- Short axle for a small planet gear, held at one end only, in a robot joint's first gear stage.
- Datum z 0: the bearing's face toward the carrier; z counts into the carrier.
- Ball bearing: 6 mm bore, 2.5 mm wide, z −2.5 to 0, inner ring 7.4 mm across. It must slide on, and be kept from coming off.
- Carrier of tempered steel: a 7.2 mm boss meets the bearing at z 0. Its 4 mm hole runs through to z 2.8, chamfered 0.3 mm at the boss and 0.4 mm at the far end.
- Nothing may stand out beyond z 2.8, where another part turns close by.
- A fixed sheet lies at z −3.6.
- Load: 175 N at peak, 70 N rated, across the bearing's middle; no thrust.
- Greased; 3,000 a year.

With so little room beyond the carrier, a nut or ring will not fit, so the post's end is riveted flush into the countersink. That spreads it from 4 to 4.8 mm, or 20%, and calls for a soft steel: cold-drawn C10C. At 3,000 a year I turn it from bar, since heading tools would not pay, and grind seat and shank.

A head 7.2 mm across and 0.5 thick keeps the bearing on and stays 0.6 mm off the sheet. It is smaller than the inner ring, so it touches nothing else.

The seat is 5.99 mm, for a sliding fit. The shank is 4.012 mm, a press fit. Riveting is orbital, because a straight blow would swell the seat into the bearing.

From the bearing's middle to where the hole grips is 1.55 mm, so the shank bends with 175 × 1.55 / 6.28 = 43 MPa at peak.

The model, in build123d:

```python
"""Planet post, drawn as riveted. Here z 0 is the head's outer face; the brief's datum lies at z 3."""

import math
from build123d import *

NECK_L = 20
COLLAR_L = 7.5
CAP_H = 8.5
EDGE = 0.3
SEAM = 0.2
POST_PRESS = 0.012
SLIP_FIT = 0.01  # g5: shaft under a small bearing's bore; no bearing has both rings tight
SMALL_BEARING = (6, 10, 2.5, 7.4)  # MR106, clearance MC5: 0.013 to 0.02, of which a tight ring takes 0.009
INPUT_FACE = 3.5
END_GAP = 0.3
STAGE_GAP = 0.6  # before and behind the first stage
PILOT_L = 1.1
PARTITION_T = 0.3
SEALANT = 0.1
INPUT_CARRIER_T = 2
POST_HEAD_D, POST_HEAD_H, POST_SHANK_D = 7.2, 0.5, 4
POST_FLARE = 0.4  # the post's end is riveted flush into a countersink, orbitally, so that its bearing seat doesn't swell
Z_HOUSING = CAP_H
Z_GEAR_HOUSING = Z_HOUSING + NECK_L + COLLAR_L
Z_PARTITION = Z_GEAR_HOUSING - PILOT_L - SEALANT - PARTITION_T
Z_INPUT_PLANET = Z_PARTITION + PARTITION_T + STAGE_GAP
Z_POST_BEARING = Z_INPUT_PLANET + POST_HEAD_H
Z_INPUT_CARRIER = Z_INPUT_PLANET + INPUT_FACE + END_GAP
INPUT_BOSS_H = Z_INPUT_CARRIER - Z_POST_BEARING - SMALL_BEARING[2]


def chamfered(corners):
    points = []
    for k, (r, z, *size) in enumerate(corners):
        for other in (corners[k - 1], corners[(k + 1) % len(corners)]) if size else ():
            share = size[0] / math.dist((r, z), other[:2])
            points.append((r + (other[0] - r) * share, z + (other[1] - z) * share))
        points += [] if size else [(r, z)]
    return points


def half_section(corners):
    with BuildSketch(Plane.XZ) as sketch:
        with BuildLine():
            Polyline(chamfered(corners), close=True)
        make_face()
    return sketch.sketch


POST_SHANK_Z = POST_HEAD_H + SMALL_BEARING[2]
POST_L = POST_SHANK_Z + INPUT_BOSS_H + INPUT_CARRIER_T
POST_SECTION = [
    (0, 0), (POST_HEAD_D / 2, 0, SEAM), (POST_HEAD_D / 2, POST_HEAD_H),
    ((SMALL_BEARING[0] - SLIP_FIT) / 2, POST_HEAD_H), ((SMALL_BEARING[0] - SLIP_FIT) / 2, POST_SHANK_Z, EDGE),
    ((POST_SHANK_D + POST_PRESS) / 2, POST_SHANK_Z), ((POST_SHANK_D + POST_PRESS) / 2, POST_L - POST_FLARE),
    (POST_SHANK_D / 2 + POST_FLARE, POST_L), (0, POST_L)]

with BuildPart() as post:
    revolve(half_section(POST_SECTION), Axis.Z)

result = post.part
```
